Under an ROV's hull, one part links skids, tools and stern bumper; 20 a year, for sea water. From the vehicle's middle (x forward, y port, mm), hull posts with 7.6 pilots stand on it at (±138/±280, ±45), (0/±38/±76, ±45) and (311, ±35), with M5 screws from below. Their 8.5 heads bear on the tools' 2 mm channel, which lies under this part and is drilled 5.5, and at (−280, ±45) and (311, ±35) on washers 15 across. Skid saddles hang at (−227/247, ±139) on three M5 screws 18 apart, cable clamps on M5 at (−330, −57/−27) and (−240, 55/85), and the bumper on M4 at (−285, ±116) and (−349, ±48). Hands must reach connectors 17 across flats at (±185/±225, 0), a plug 27 across flats at (279, 0) and a 28 anode at (−138, 20). The vehicle's 34 kg rests on the four saddles, and tools add 80 N in water. Room is 760 × 340.

Everything bolts to one plane, so a laser-cut plate does the work: 3 mm 6061-T6, edges broken on the router, then anodised.

Standing on the quay with steel tools, which weigh 92 N in air, each saddle carries (34 × 9.81 + 92) / 4 = 106 N, 94 mm outside the post line. The ears that reach the saddles are at least 68 mm wide: 106 × 94 / (68 × 3² / 6) = 98 MPa, with room for a hard landing. Between the ears the plate narrows to a 164 mm waist.

Post holes are 7.8 mm, so the pilots drop in and the posts stand by themselves until the screws are in. Openings of 32, 44 and 30 mm give access to the connectors, plug and anode. Two large windows and two rows of 10 mm holes complete the cutting. The stern narrows to 102 mm at the bumper's cross bar.

CAD program (build123d, mm):

```python
"""Deck."""

import math
from build123d import *

Z = Vector(0, 0, 1)
SIDES = (-1, 1)
CLEAR = {2: 2.4, 3: 3.4, 4: 4.5, 5: 5.5, 6: 6.6, 10: 10.5}


def both_sides(half):
    """A closed list of corners from those on the side where the second coordinate is positive."""
    return half + [(u, -v, *rest) for u, v, *rest in reversed(half)]


POST_Y, POST_X, BELLY_POST_X = 45, (138, 280), [38 * i for i in range(-2, 3)]
NOSE_X, NOSE_Y = 311, 35
TETHER_X = 279
AUX_X = (185, 225)
ANODE_X = 138
ANODE_Y = -20
ANODE_D = 28
DECK_Z, DECK_T, STERN_X = 88, 3, -356
SKID_Y = 139
BLOCK_X = (-227, 247)
BLOCK_PITCH = 18
DECK = both_sides([(335, 70, 8), (281, 152, 5), (213, 152, 5), (150, 82, 20), (-120, 82, 20), (-193, 152, 5), (-261, 152, 4), (STERN_X, 51, 8)])
DECK_WINDOWS, VENT_WINDOW_D = [(-42, 0, 104, 50), (90, 0, 130, 50)], 44  # x, y, length, width
ANODE_WINDOW_D = ANODE_D + 2  # the anode and its key pass deck and channel
HOOP_W = 14
HOOP_Y = 123
HOOP_LEG_SCREW_X = -285
HOOP_BAR_SCREW_Y = 48
DECK_PERFORATIONS = [(19 + 38 * i, s * 70) for i in range(-3, 4) for s in SIDES]
POST_PILOT_HOLE = 7.8
CLAMP_H = 13
CLAMP_PITCH = 30
LEAD_CLAMP = Vector(-330, -42, DECK_Z - DECK_T - CLAMP_H)
SOCKET_CLAMP = Vector(-240, 70, LEAD_CLAMP.Z)  # leaves room for the tether's plug ahead of the hoop


def outline(corners, inset=0):
    """A face through corners (u, v, radius), listed anticlockwise, moved inward by inset."""
    points, turns = [Vector(c[0], c[1]) for c in corners], []
    for k, p in enumerate(points):
        a, b = (p - points[k - 1]).normalized(), (points[(k + 1) % len(points)] - p).normalized()
        turn = math.atan2(a.cross(b).Z, a.dot(b))
        left = Z.cross(a + b).normalized()
        p += left * (inset / math.cos(turn / 2))
        r = corners[k][2] if len(corners[k]) > 2 else 0
        r = max(r - math.copysign(1, turn) * inset, 0) if r else 0
        run = r * math.tan(abs(turn) / 2)
        if abs(turn) > 1e-6:
            turns.append((p - a * run, p + left * math.copysign(r / math.cos(turn / 2) - r, turn), p + b * run, r))
    edges = []
    for k, (start, middle, end, r) in enumerate(turns):
        if (start - turns[k - 1][2]).length > 1e-6:
            edges.append(Edge.make_line(turns[k - 1][2], start))
        if r:
            edges.append(Edge.make_three_point_arc(start, middle, end))
    return Face(Wire(edges))


def window(x, y, length, width, r=8):
    return outline([(x + a * length / 2, y + b * width / 2, r) for a, b in ((1, -1), (1, 1), (-1, 1), (-1, -1))])


DECK_POSTS = [(s * x, t * POST_Y) for s in SIDES for x in POST_X for t in SIDES]
BELLY_POSTS = [(x, t * POST_Y) for t in SIDES for x in BELLY_POST_X]
NOSE_SCREWS = [(NOSE_X, s * NOSE_Y) for s in SIDES]
HOOP_SCREWS = [(x, s * y) for x, y in ((HOOP_LEG_SCREW_X, HOOP_Y - HOOP_W / 2), (STERN_X + HOOP_W / 2, HOOP_BAR_SCREW_Y)) for s in SIDES]
BLOCK_SCREWS = [i * BLOCK_PITCH for i in (-1, 0, 1)]
CLAMP_SCREWS = [(p.X, p.Y + s * CLAMP_PITCH / 2) for p in (LEAD_CLAMP, SOCKET_CLAMP) for s in SIDES]

with BuildPart() as deck:
    with BuildSketch():
        add(outline(DECK))
        add([window(*w) for w in DECK_WINDOWS], mode=Mode.SUBTRACT)
        with Locations(DECK_POSTS + BELLY_POSTS + NOSE_SCREWS):
            Circle(POST_PILOT_HOLE / 2, mode=Mode.SUBTRACT)
        with Locations(CLAMP_SCREWS + [(x + u, s * SKID_Y) for x in BLOCK_X for u in BLOCK_SCREWS for s in SIDES]):
            Circle(CLEAR[5] / 2, mode=Mode.SUBTRACT)
        with Locations(HOOP_SCREWS):
            Circle(CLEAR[4] / 2, mode=Mode.SUBTRACT)
        with Locations((-ANODE_X, -ANODE_Y)):
            Circle(ANODE_WINDOW_D / 2, mode=Mode.SUBTRACT)
        with Locations((TETHER_X, 0)):
            Circle(VENT_WINDOW_D / 2, mode=Mode.SUBTRACT)
        with Locations(DECK_PERFORATIONS):
            Circle(5, mode=Mode.SUBTRACT)
        with Locations([(s * x, 0) for s in SIDES for x in AUX_X]):
            Circle(16, mode=Mode.SUBTRACT)
    extrude(amount=DECK_T)

result = deck.part
```
